Design the conductor that gathers 400 A from twenty 0.5 mm bond wires and passes it on, on a 31.5 x 39.5 x 0.32 mm alumina plate with 0.3 mm copper bonded below. From the middle of one 39.5 mm edge, the wires land at x 2.4 to 4, between 4.7 and 13.3 mm either side of the centre line; on one plate of each module the current leaves by two link feet at x 1.4 to 5.4, 14.35 to 18.35 mm off that line, and on the other by a terminal's foot at x 1.7 to 12.7, within 2.4 mm of it, and one shape must serve both. The collector conductor, up to 650 V away under silicone gel, starts at x 6.6, or at 14.2 within 3.6 mm of the line; we build 100,000 modules a year with two of these in each, and have no etching line.

One shape has to deliver the current at its two ends on one plate and in the middle on the other, so it is a T: a bar 37.5 mm long with a tongue on the centre line.

The bar is 4.8 wide, which gives a 4 mm link foot 0.4 of bare copper on each side. The tongue is 5.6 wide and reaches 12.4 from the bar's back edge, 0.7 past the terminal's foot at each end. Gaps to the collector conductor are 0.8.

Each half of the bar carries 200 A through 4.8 x 0.3 = 1.44 mm². That loses about 0.6 W per mm of length, or 0.13 W/mm², which crosses 0.32 of alumina with a drop of less than 2 K. Thicker foil is not needed, and 0.3 balances the copper below as the plate cools.

The foil is oxygen-free copper, blanked because etching is not available, then oxidised and bonded directly to the ceramic.

The model, in CadQuery:

```python
"""Emitter track. x counts from the module's middle, 0.25 outside the alumina's edge; z from the alumina's top."""

import cadquery as cq

FOIL_T = 0.3
FOIL_R = 0.4
CERAMIC_L, CERAMIC_W, CERAMIC_X = 31.5, 39.5, 16
BORDER = 1
EMITTER_L = 4.8
TONGUE_L = 12.4
TONGUE_W = 5.6
COPPER_L, COPPER_W = CERAMIC_L - 2 * BORDER, CERAMIC_W - 2 * BORDER
COPPER_X = CERAMIC_X - COPPER_L / 2


def mirrored(*half):
    """An outline that is symmetric about x, from its corners on the +y side."""
    return [(x, -y) for x, y in half] + list(half[::-1])


EMITTER_END = COPPER_X + EMITTER_L
TONGUE_END = COPPER_X + TONGUE_L
EMITTER = mirrored((COPPER_X, COPPER_W / 2), (EMITTER_END, COPPER_W / 2), (EMITTER_END, TONGUE_W / 2), (TONGUE_END, TONGUE_W / 2))

result = (
    cq.Workplane("XY")
    .polyline(EMITTER)
    .close()
    .extrude(FOIL_T)
    .edges("|Z")
    .fillet(FOIL_R)
)
```
